The brake arm turns a hard push of the foot into thrust on a rod behind it. Measure from the pivot axis and the arm's mid-plane, at rest, as (rearward, up along the pad's face).

It turns on two flanged bushes, 12 mm outside and 30 mm over their 1 mm flanges. The pad's back lies 34 mm rearward, with M5 screws 10 mm left of mid-plane at 206.5 and 224.5 up. The rod's 7.8 mm tongue, nose radius 8 mm, is pinned at (49.2, 116.4); its 16 mm block starts 11 mm behind the pin. The pin is 6 mm, with an 11 mm head and clip 20 mm apart. Once unpinned, the rod must swing up and out. An 18 mm sleeved shaft at (45.8, 12.7) stops the arm at rest and after 7.5°. Over its stroke, the arm passes a 23 mm slot between 11 and 32 mm up.

Loads: 640 N on the pad, 1170 N on the pin. Indoors. 400 a year.

Bending peaks at the rod's pin: 640 N × 99 mm = 63 N m. I therefore keep the metal in front of the pin whole across the arm and cut the tongue's slot from the rear only. The slot is 8 mm wide. It runs on up the arm's back at 75°, so that the unpinned rod can swing up and out.

The arm is milled from 6061-T6 plate and anodised. It is 20 mm wide where it passes the 23 mm slot and grows to 30 mm behind the pad, which also gives the screws, 10 mm off centre, metal on their outer side. A window 17 mm wide lightens it, but starts only at 140 mm, above the pin, with a sill that slopes down to 130 mm at the front face. The front has a pocket and two grooves, with corners rounded for the cutter.

A fork at the foot closes round the sleeved shaft. One jaw meets it at rest, the other after 7.5°. The hub is 28 mm wide and bored 12 mm for the bushes.

CAD program (CadQuery, mm):

```python
"""Brake arm."""

from math import acos, atan2, cos, degrees, dist, radians, sin
import cadquery as cq


def turned(point, angle):
    c, s = cos(radians(angle)), sin(radians(angle))
    return (point[0] * c - point[1] * s, point[0] * s + point[1] * c)


def polar(length, angle, start=(0, 0)):
    return (start[0] + length * cos(radians(angle)), start[1] + length * sin(radians(angle)))


def heading(a, b):
    return degrees(atan2(b[1] - a[1], b[0] - a[0]))


SLEEVE_D = 18
BUSH_OD = 12
LEAN, HUB_R, HUB_W = 7, 10, 28
FOOT_W, HEAD_W, TAPER_FROM, TAPER_TO, ARM_TOP = 20, 30, 32, 160, 240
ARM_EDGE, EDGE_FROM = 1, 13  # the chamfer round both sides, and the radius at which it runs out beside the hub
JAW_R, JAW_T, JAW_LAND = 10, 5.5, 3  # a fork round the stop sleeve: its throat and upper jaw
REST_SLOPE, REST_LAND, REST_TIP = 30, 7, 1.5  # its lower jaw
WINDOW_W, WINDOW_R, WINDOW_TOP, SILL = 17, 4.5, 190, 10
POCKET_W, POCKET_R, POCKET_DEEP = 15, 3.5, 8
GROOVE_W, GROOVE_X, GROOVE_FROM, GROOVE_DEEP = 5.5, 4.25, 3, 4
PIN_HOLE, PIN_SPAN, PIN_SEAT_W = 6, 19.8, 13
SLOT_W, SLOT_D, SLOT_RUN, SLOT_ROOM = 8, 45, 60, 1  # for a clevis tongue, with room at its nose
PAD_PITCH = 18
BLOCK = 16
TRAVEL, STOP, PIN = 7.5, (47, 7), (63, 109.5)
RAKE, KNEE_R, FACE = 26.5, 150, 34
BACK = ((47, ARM_TOP, 5), (58, 108, 120), (31, 38, 7))
WINDOW, POCKET, GROOVE = 140, (67, 97), 39
SLOT_WAY = 75  # unpinned, the rod swings up and out, to change the polyurethane tubes it carries
PAD_AT = (-10, 215.5)


def outline(*corners):
    sketch = cq.Sketch().polygon([c[:2] for c in (*corners, corners[0])])
    for u, v, radius in corners:
        sketch = sketch.reset().vertices(cq.selectors.NearestToPointSelector((u, v, 0))).fillet(radius)
    return sketch.reset()


def fork():
    """The corners of two jaws round the stop sleeve: the upper meets it at full travel, the lower at rest."""
    reach, way, r = dist((0, 0), STOP), heading((0, 0), STOP) + LEAN, SLEEVE_D / 2
    throat, touch = reach - JAW_R, polar(r, -90 - REST_SLOPE, (reach, 0))
    upper = (reach + JAW_LAND, r + JAW_T, 2), (reach + JAW_LAND, r, REST_TIP), (throat, r, JAW_R)
    lower = (
        (*polar((throat - touch[0]) / cos(radians(REST_SLOPE)), -REST_SLOPE, touch), JAW_R),
        (*polar(REST_LAND, -REST_SLOPE, touch), REST_TIP),
    )
    return [(*turned(c, way + TRAVEL), c[2]) for c in upper] + [(*turned(c, way), c[2]) for c in lower]


def arm_profile():
    shin_way, jaws = -180 - RAKE, fork()
    shin, tip = polar(HUB_R, shin_way), jaws[-1][:2]
    knee = polar((FACE - shin[0]) / sin(radians(RAKE)), 90 - RAKE, shin)
    heel_way = heading((0, 0), tip) - degrees(acos(HUB_R / dist((0, 0), tip)))
    # the shin and heel lines meet below the hub, and the hub rounds their corner
    hub = polar(HUB_R / cos(radians((heel_way - shin_way) / 2)), (heel_way + shin_way) / 2)
    return outline((*hub, HUB_R), (*knee, KNEE_R), (FACE, ARM_TOP, 2), *BACK, *jaws)


# The tapered arm, chamfered round both sides except beside the hub
half = [(FOOT_W / 2, -2 * HUB_R), (FOOT_W / 2, TAPER_FROM), (HEAD_W / 2, TAPER_TO), (HEAD_W / 2, ARM_TOP)]
taper = (
    cq.Workplane("XZ")
    .polyline(half + [(-x, z) for x, z in half[::-1]])
    .close()
    .extrude(ARM_TOP, both=True)
)
blank = cq.Workplane("YZ").placeSketch(arm_profile()).extrude(HEAD_W / 2, both=True).intersect(taper)
foot = blank.intersect(cq.Workplane("YZ").circle(EDGE_FROM).extrude(HEAD_W / 2, both=True))
part = (
    blank.edges("not |X")
    .filter(lambda e: min(abs(e.Center().z - z) for z in (TAPER_FROM, TAPER_TO)) > 1e-3)
    .chamfer(ARM_EDGE)
    .union(foot)
)

# Hub
part = part.union(cq.Workplane("YZ").circle(HUB_R).extrude(HUB_W / 2, both=True))
part = part.cut(cq.Workplane("YZ").circle(BUSH_OD / 2).extrude(HUB_W, both=True))

# Window, with a sill that slopes down to the front
window = (
    cq.Workplane("XZ", origin=(0, FACE + SILL, (WINDOW + WINDOW_TOP) / 2))
    .rect(WINDOW_W, WINDOW_TOP - WINDOW)
    .extrude(ARM_TOP, both=True)
    .edges("|Y")
    .fillet(WINDOW_R)
)
sill = cq.Solid.extrudeLinear(
    window.faces("<Y").val().translate(cq.Vector(0, ARM_TOP, 0)),
    cq.Vector(0, -1, -1).normalized() * (2 * SILL),
)
part = part.cut(window).cut(cq.Workplane(obj=sill))

# Pocket and grooves in the sloping front face above the hub
shin_plane = cq.Plane(
    origin=(0, *polar(HUB_R, 180 - RAKE)), xDir=(1, 0, 0), normal=(0, *polar(1, 180 - RAKE))
)
pocket = (
    cq.Workplane(shin_plane)
    .workplane(offset=-POCKET_DEEP)
    .center(0, sum(POCKET) / 2)
    .rect(POCKET_W, POCKET[1] - POCKET[0])
    .extrude(3 * POCKET_DEEP)
    .edges(cq.selectors.ParallelDirSelector(shin_plane.zDir))
    .fillet(POCKET_R)
)
grooves = (
    cq.Workplane(shin_plane)
    .workplane(offset=-GROOVE_DEEP)
    .pushPoints([(x, (GROOVE_FROM + GROOVE) / 2) for x in (-GROOVE_X, GROOVE_X)])
    .slot2D(GROOVE - GROOVE_FROM, GROOVE_W, 90)
    .extrude(2 * GROOVE_DEEP)
)
part = part.cut(pocket).cut(grooves)

# A reamed hole, a seat on each side that is open toward the rod, and a slot for the rod's tongue
pin = turned(PIN, LEAN)
slot_at = (pin[0] + (SLOT_D - BLOCK) / 2 - SLOT_ROOM, pin[1])
seat = (
    cq.Workplane("YZ", origin=(PIN_SPAN / 2, 0, 0))
    .center(pin[0] + HUB_R, pin[1])
    .slot2D(2 * HUB_R + PIN_SEAT_W, PIN_SEAT_W)
    .extrude(HUB_R)
)
pin_hole = cq.Workplane("YZ").center(*pin).circle(PIN_HOLE / 2).extrude(HEAD_W / 2, both=True)
slot = (
    cq.Workplane("YZ")
    .center(*polar(SLOT_RUN / 2, SLOT_WAY, slot_at))
    .slot2D(SLOT_RUN + SLOT_D, SLOT_D, SLOT_WAY)
    .extrude(SLOT_W / 2, both=True)
)
part = part.cut(seat).cut(seat.mirror("YZ")).cut(pin_hole).cut(slot)

# Pad screws
pad_holes = (
    cq.Workplane("XZ")
    .pushPoints([(PAD_AT[0], PAD_AT[1] + s * PAD_PITCH / 2) for s in (-1, 1)])
    .circle(5 / 2)  # M5
    .extrude(ARM_TOP, both=True)
)
result = part.cut(pad_holes)
```
